Someone walking with a stacker's tiller stands close to moving chains and a rising carriage. Keep their hands out, but let them see the forks.

The guard goes across two steel posts whose front faces lie in one plane, centred 390 mm each side of the middle and 50 mm wide. They have M6 threads at heights of 1,130, 1,455 and 1,780 mm above the floor. A cover ends below at 1,080, and an electronics box begins above at 1,832. Moving parts pass 25 mm behind the posts' front plane.

A hand may lean on it with 50 N. It must not splinter when struck. The warehouse is between 5 and 40 °C, and the truck is built at about 20. Quantity: 200 a year.

Clear and free of splinters means polycarbonate; acrylic would crack at a knock. A flat pane needs no tool, so it is routed from 8 mm sheet, 820 × 746 mm, with 10 mm corner radii. It leaves 3 mm to the cover below and to the box above.

The thickness comes from the hand. If only a 325 mm strip between screw rows carries 50 N across 780 mm, it bends about 15 mm. That stays short of the parts 25 mm behind.

Six M6 screws with washers hold it to the posts. Between 5 and 40 °C the plastic changes length against the steel by about 1.4 mm over 780. The holes are therefore 8 mm, which gives each screw 1 mm of room all round. The pane must also be free to slide: gripped tight at 20 °C and warmed to 40, it would grow 0.8 mm and bow by about 16, and a leaning hand could then push it into the moving parts. So the screws are turned only until the washers touch the pane, and a nylon patch on their threads keeps them there; liquid thread-locker can crack polycarbonate. Held like this, the pane neither buckles nor cracks at its fixings.

CAD program (CadQuery, mm):

```python
"""Mast screen. A clear pane between the operator and the chains, pulleys and carriage (ISO 3691-1)

x runs from the middle, z up from the floor. The posts' front plane is y = 490; the moving parts lie beyond it, toward +y.
"""

import cadquery as cq


def pair(u):
    return (-u, u)


def grid(us, vs):
    return [(u, v) for u in us for v in vs]


BULK_Y, BULK_T = 478, 12
BACK_Y = BULK_Y + BULK_T
DECK_TOP = 1080
MAST_X = 365
POST = (50, 60, 3, 6)
POST_X = MAST_X + POST[0] / 2
SCREEN_X, SCREEN_T, SCREEN_GAP, SCREEN_R, SCREEN_SCREWS = 410, 8, 3, 10, grid(pair(POST_X), (1130, 1455, 1780))
BOX_Z = (1832, 2124)


def front(y):
    """Workplane with x and z; it extrudes toward -y."""
    return cq.Workplane("XZ", origin=(0, y, 0))


SCREEN_Z = (DECK_TOP + SCREEN_GAP, BOX_Z[0] - SCREEN_GAP)

screen = (
    front(BACK_Y)
    .center(0, sum(SCREEN_Z) / 2)
    .rect(2 * SCREEN_X, SCREEN_Z[1] - SCREEN_Z[0])
    .extrude(SCREEN_T)
    .edges("|Y")
    .fillet(SCREEN_R)
    .cut(front(BACK_Y).pushPoints(SCREEN_SCREWS).circle(8 / 2).extrude(SCREEN_T))
)

result = screen
```
